An arm's second link swings against a rubber stop on the sloping flank of the first link. Your piece holds that stop at the right distance.

All sizes are from the flank's outer face, a 4 mm steel plate. The stop's contact face must stand 95.5 mm off it, square to the flank. The stop is a bought polyurethane buffer, 38 mm across and 20 thick, with a 4 mm web in its middle for an M6 × 16 screw and a 1.6 mm washer. It must be replaceable.

The link is a 70 mm round tube. It arrives 18 degrees out of parallel with the flank, so it meets the buffer at one edge. At worst 140 kg at 0.5 m/s is stopped, which squeezes the buffer by about 6 mm.

We build 150 arms a year, with one of these on each.

Stopping 140 kg at 0.5 m/s means absorbing 17.5 J. Over 6 mm of squeeze the force rises to about 5.8 kN, and with the tube 18 degrees askew some 1.8 kN of it acts sideways.

A solid round of 38 mm supports the whole buffer and needs no work on its outside: it is bright S235 bar, cut, faced and chamfered on the lathe. Its length is 95.5 − 20 = 75.5 mm. The sideways force at the buffer's face bends the foot with at most 170 N m, or 32 MPa, so mild steel is enough.

The foot is welded to the flank all round and painted with the link. The free end has an M6 thread 13 mm deep. The screw reaches 10.4 mm into it, and a worn buffer is changed with one key.

The model, in CadQuery:

```python
"""Buffer post."""

import cadquery as cq

PITCH = {4: 0.7, 5: 0.8, 6: 1, 8: 1.25, 10: 1.5, 12: 1.75, 16: 2}
CORE = {4: 3.3, 5: 4.2, 6: 5, 8: 6.8, 10: 8.5, 12: 10.2, 16: 14}
BUFFER_D = 38
BUFFER_POST_L = 75.5


def tapped(z, size, depth):
    """Blind threads, drilled three pitches deeper."""
    core = CORE[size]
    bottom = z - depth - 3 * PITCH[size]
    return (
        cq.Workplane("XZ")
        .polyline([
            (0, z),
            (size / 2, z),
            (size / 2, z - depth),
            (core / 2, z - depth),
            (core / 2, bottom),
            (0, bottom - 0.3 * core),
        ])
        .close()
        .revolve(360, (0, 0), (0, 1))
    )


piece = (
    cq.Workplane("XY")
    .circle(BUFFER_D / 2)
    .extrude(BUFFER_POST_L)
    .faces("<Z or >Z")
    .edges()
    .chamfer(1)
    .cut(tapped(BUFFER_POST_L, 6, 13))
)

result = piece
```
